- Guides one end of a wide key, so that a wire can keep the key level. Eight in a keyboard, 240,000 a year.
- Datum: board's top z = 0, slider's axis x = y = 0, y rearwards.
- Board 1.6 thick: hole Ø4 at y = −8.255, Ø3.05 at y = 6.985. 2 mm free under it.
- Tapping screw 2.2 x 8, with its head under the board.
- Slider 4 x 6, with rear lugs 1.2 long and 1.6 high. Its foot is at z = 4.3 at rest, 0.3 pressed. It must not come out when the cap is pulled off.
- Wire Ø1.6 turns about y = −8.255, z = 1.6, pushed in from the front; its arm swings from 30° to 6° above the board, into the slider. Its bar leaves on one side only, towards the key's middle: to the right at the key's left end, to the left at its right end.
- Plate above: underside z = 3.5, with an opening 7 wide from y = −8.2 to 9.8.
- The cap's post, Ø5.6, comes down to z = 7.6, and the cap's roof to z = 13.

Pulling off a cap loads this piece upwards, so it is fixed to the board at both ends. At the front, half a peg with a toe hooks 0.6 mm under the board as the housing is tilted in. At the rear, a Ø2.95 spigot fills the hole, and a tapping screw from below enters a boss 6.6 mm high.

The bore is 4.6 x 6.4 mm. A blind groove behind it ends at z = 6.2, so the slider's lugs stop 0.3 mm above rest. The tower rises to 10.5 mm, with its sides cut down to 7.3 for the cap's post.

There is a claw on each side, so that one piece serves both ends of a key. Only the claw towards the key's middle springs over the wire. Its mouth is 1.2 mm for a 1.6 mm wire, so it must lift 0.4 mm to release it. The plate, 0.2 mm above, prevents that.

PA6 suits springy claws and walls of 0.9 mm. It is injection-moulded, with a slide at each side for claw and hook.

The model, in CadQuery:

```python
"""Stabiliser housing."""

import cadquery as cq

FINE_DRAFT = 0.5
STROKE = 4
LAMINATE = 1.6
SCREW_PILOT = 1.7
BOSS_D = 4.8
CENTRE_HOLE = 4
STAB_SCREW_Y = 6.985
STAB_PEG_Y = -8.255
STAB_W, STAB_D, STAB_H, STAB_SIDE_H = 6.4, 8.4, 10.5, 7.3
STAB_FOOT, STAB_BOSS_H, CLAW_X, CLAW_BARB = 0.7, 6.6, 2.2, 0.6
SPIGOT_D = 2.95
HOOK_D = 3.8
HOOK_CATCH = 0.6
HOOK_T = 0.9
SLIDER_SIZE, SLIDER_PLAY, SLIDER_LIFT = (4, 6), (0.6, 0.4), 0.3
LUG_L = 1.2
LUG_H = 1.6
ARM_SLOT = 2.2
WIRE_D = 1.6
WIRE_PLAY = 0.1
STAB_FRONT = STAB_PEG_Y - CENTRE_HOLE / 2 - 0.2
WIRE_Z = STAB_FOOT + WIRE_PLAY + WIRE_D / 2


def slider_bore():
    """The slider's guide, with a blind groove behind it whose roof stops the slider's lugs."""
    width, depth = (size + play for size, play in zip(SLIDER_SIZE, SLIDER_PLAY))
    guide = cq.Workplane("XY").rect(width, depth).extrude(STAB_SIDE_H, taper=FINE_DRAFT)
    groove = (
        cq.Workplane("XY", origin=(0, LUG_L / 2, 0))
        .rect(width, depth + LUG_L)
        .extrude(2 * SLIDER_LIFT + STROKE + LUG_H, taper=FINE_DRAFT)
    )
    return guide.union(groove)


seat = WIRE_D / 2 + WIRE_PLAY

# Tower and foot
tower = (
    cq.Workplane("XY", origin=(0, LUG_L / 2, 0))
    .rect(STAB_W, STAB_D + LUG_L)
    .extrude(STAB_H, taper=FINE_DRAFT)
)
foot = (
    cq.Workplane("XY", origin=(0, STAB_FRONT / 2, 0))
    .rect(STAB_W - 0.2, -STAB_FRONT)
    .extrude(STAB_FOOT)
)

# Screw boss, with a spigot that fills the board's hole
boss = (
    cq.Workplane("XY", origin=(0, STAB_SCREW_Y, 0))
    .circle(BOSS_D / 2)
    .extrude(STAB_BOSS_H, taper=FINE_DRAFT)
)
spigot = cq.Workplane(
    obj=cq.Solid.makeCone(
        SPIGOT_D / 2 - 0.02,
        SPIGOT_D / 2,
        LAMINATE - 0.2,
        pnt=cq.Vector(0, STAB_SCREW_Y, 0.2 - LAMINATE),
    )
)
pilot = (
    cq.Workplane("XY", origin=(0, STAB_SCREW_Y, 0))
    .circle(SCREW_PILOT / 2)
    .extrude(2 * STAB_BOSS_H, both=True)
)
housing = tower.union(foot).union(boss).union(spigot).cut(pilot)

# Half a peg in the front hole, with a toe that hooks under the board
peg = (
    cq.Workplane("XY", origin=(0, STAB_PEG_Y, 0))
    .circle(HOOK_D / 2)
    .extrude(-(LAMINATE + 0.1 + HOOK_T))
)
toe_y = STAB_PEG_Y - CENTRE_HOLE / 2 - HOOK_CATCH + SPIGOT_D / 2
toe = (
    cq.Workplane("XY", origin=(0, toe_y, -LAMINATE - 0.1))
    .circle(SPIGOT_D / 2)
    .extrude(-HOOK_T)
)
front_half = (
    cq.Workplane("XZ", origin=(0, STAB_PEG_Y - 0.3, 0))
    .rect(2 * STAB_W, 2 * STAB_W)
    .extrude(CENTRE_HOLE)
)
housing = housing.union(peg.union(toe).intersect(front_half))

# A claw on each side: the one towards the key's middle springs over the wire, and the plate then keeps it from opening
root = -STAB_PEG_Y - STAB_D / 2 + 0.2
claw_t = STAB_W / 2 - 0.1 - CLAW_X
claw = (
    cq.Workplane("YZ", origin=(CLAW_X, STAB_PEG_Y, WIRE_Z + seat))
    .polyline(
        [
            (root, 0),
            (root, 1.4),
            (1.4, 0.8),
            (-1.9, 0.8),
            (-1.9, 0),
            (-seat - 0.3, -CLAW_BARB),
            (-seat, -CLAW_BARB),
            (-seat, 0),
        ]
    )
    .close()
    .extrude(claw_t)
)
stop = (
    cq.Workplane("YZ", origin=(CLAW_X, STAB_PEG_Y + seat, 0))
    .rect(0.9, WIRE_Z + 0.2, centered=False)
    .extrude(claw_t)
)
for part in (claw, stop):
    housing = housing.union(part).union(part.mirror("YZ"))

# Bore for the slider, slot for the wire's arm, room for the cap's post
arm_slot = cq.Workplane("XY", origin=(0, -STAB_D / 2, STAB_FOOT)).box(
    ARM_SLOT, STAB_D / 2, STAB_H, centered=(True, True, False)
)
post_room = (
    cq.Workplane("XY", origin=(0, 0, STAB_SIDE_H))
    .rect(2 * STAB_W, SLIDER_SIZE[1] + SLIDER_PLAY[1])
    .extrude(STAB_H, taper=-FINE_DRAFT)
)
housing = housing.cut(slider_bore()).cut(arm_slot).cut(post_room)

result = housing
```
